An outdoor patrol robot carries its breaker, contactor, converter and network units on a standard 35 mm top-hat rail. This part holds that rail upright between the two steel side plates of the welded frame.

Datum: the middle of the rail's back face.
- The side plates' inner faces are 170.2 mm to the left and right.
- The rail lies flat on the part and has holes for M5 screws at 148 mm left and right. Screws go in from the front, and nobody can hold a nut behind.
- The units are 90 mm high, centred on the rail, and weigh 2.5 kg with it. Their mass centre is 45 mm ahead.
- Jolts reach 3 g.
- Free height: 50 mm below the datum, where the brake levers of the wheel motors pass as the drives are slid in after welding, and 65 mm above.
- Damp air, some spray.
- 150 a year.

The part has to carry a small overhung load and fill the gap between two steel plates, so a flat sheet welded at both ends is enough. I use S235, because it welds to the side plates and is painted with them. It is laser-cut, with no bends.

It is 340.5 mm long to meet both plates and 96 mm high, which backs the full 90 mm of the units. Its lower edge is 48 mm below the datum and clears the passing brake levers by 2 mm, so it must not grow downward. At 3 g the load gives 2.5 × 9.81 × 3 × 0.045 = 3.3 N m, half to each end. Twisting a 96 by 1.9 mm section with 1.65 N m makes about 14 MPa, so 1.9 mm is ample.

The two 6.4 mm holes, 296 mm apart, take self-clinching M5 nuts. These give the rail screws a fixed thread that 1.9 mm of sheet could not offer by itself.

The part in build123d (millimetres):

```python
"""Bulkhead, drawn flat from the middle of the rail's back face: x runs along the rail, y up and z forward.

RAIL_SCREWS are given in the robot's own frame, where z is up and -y forward; only their x is used here.
"""

from build123d import *

GAUGE_14 = 1.9
PLATE_5 = 4.76
CLINCH = {4: (5.4, 7.9, 2), 5: (6.4, 8.7, 2), 6: (8.7, 11, 4), 8: (10.5, 12.7, 5.5)}  # self-clinching nuts: hole, body, height
CHEEK_X = 175
CHEEK_IN = CHEEK_X - PLATE_5
BULKHEAD_Y = -60
RAIL_Z = 255


def seat(x, y, z, way=(0, 0, 1)):
    """A place on a face, with its z pointing out of that face."""
    return Plane((x, y, z), z_dir=way).location


def grid_of(xs, ys, z=0, way=(0, 0, 1)):
    return [seat(x, y, z, way) for x in xs for y in ys]


def pair(size, middle=0):
    return middle - size / 2, middle + size / 2


def outline(corners):
    """A polygon from corners (x, y) or (x, y, radius)."""
    area = sum(a[0] * b[1] - a[1] * b[0] for a, b in zip(corners, corners[1:] + corners[:1]))
    with BuildSketch() as sketch:
        Polygon(*[c[:2] for c in (corners if area > 0 else corners[::-1])], align=None)
        for corner in corners:
            if len(corner) > 2 and corner[2]:
                fillet(sketch.vertices().sort_by_distance((*corner[:2], 0))[0], corner[2])
    return sketch.sketch


def block(xs, ys, zs, r=0, mode=Mode.ADD):
    """A box between limits, with upright corners of radius r."""
    corners = [(xs[0], ys[0], r), (xs[1], ys[0], r), (xs[1], ys[1], r), (xs[0], ys[1], r)]
    extrude(Plane.XY.offset(zs[0]) * outline(corners), zs[1] - zs[0], mode=mode)


def boss(d, places, z0, z1, mode=Mode.ADD):
    """A cylinder from z0 to z1 along the z of each place."""
    add([Solid.make_cylinder(d / 2, z1 - z0, Plane(p * Pos(0, 0, z0))) for p in places], mode=mode)


def drill(d, places, depth, start=0):
    """A hole into the face of each place, from start to depth."""
    boss(d, places, -depth, -start, Mode.SUBTRACT)


FORWARD = (0, -1, 0)
RAIL_SCREWS = [seat(x, BULKHEAD_Y - 1, RAIL_Z, FORWARD) for x in pair(296)]

with BuildPart() as plate:
    block(pair(2 * CHEEK_IN), pair(96), (-GAUGE_14, 0))
    drill(CLINCH[5][0], grid_of([p.position.X for p in RAIL_SCREWS], [0]), GAUGE_14)

result = plate.part
```
